- Hinge pin for one leg of a small pull handle; two per module, so 400,000 a year.
- All distances run outward from the side face of a zinc casting, in mm.
- Casting: a plain drilled hole, 0.8 in diameter and 2.6 deep.
- From 0.1 to 0.5: a sheet-metal plate that slides past the pin, with a slot 1.4 high.
- From 1.20 to 1.65: the handle's leg, with a 1.3 hole. It turns 60° and must not come off.
- Nothing may stand out beyond 2.0.
- Worst load: 37 N sideways at the middle of the leg, when the handle is forced past its stop.
- It is fitted after the plate and the handle, from outside, with no access from behind.

With access from outside only, the pin is driven in. Its knurled shank, 0.9 in diameter and 2.1 long, grips the 0.8 hole and stops 0.5 short of the bottom. A shoulder sets the depth: the journal behind it is 1.2 across and seats on the casting's face.

The journal is 1.75 long, which leaves the leg 0.1 of end play under the head. The head is 1.6 across, wider than the leg's hole, and only 0.2 thick, so it ends at 1.95.

The weakest section is the shank at the shoulder. Its 0.9 is measured over the knurl, and the core between the teeth is about 0.8, like the hole. There 37 N x 1.43 mm = 53 N·mm acts on 0.050 mm³, about 1,050 MPa. That calls for hardened stainless 420, which at 50 HRC yields at about 1,350 MPa. At 400,000 a year, cold heading forms shank and head without cutting waste. The tip has a small lead for the hole.

The model, in CadQuery:

```python
"""Pivot pin."""

import cadquery as cq

NOSE_X = 7.5
BAIL_X = 9.15
PIN_D, PIN_HEAD_D, PIN_HEAD_H, PIN_PLAY = 1.2, 1.6, 0.2, 0.1
SHANK_D = 0.9
SHANK_L = 2.1
JOURNAL_L = BAIL_X + PIN_PLAY - NOSE_X
PIN_PROFILE = [(0, -SHANK_L), (SHANK_D / 2 - 0.1, -SHANK_L), (SHANK_D / 2, 0.2 - SHANK_L), (SHANK_D / 2, 0), (PIN_D / 2, 0), (PIN_D / 2, JOURNAL_L),
               (PIN_HEAD_D / 2, JOURNAL_L), (PIN_HEAD_D / 2, JOURNAL_L + 0.1), (PIN_HEAD_D / 2 - 0.15, JOURNAL_L + PIN_HEAD_H), (0, JOURNAL_L + PIN_HEAD_H)]

result = cq.Workplane("XZ").polyline(PIN_PROFILE).close().revolve(360, (0, 0), (0, 1))
```
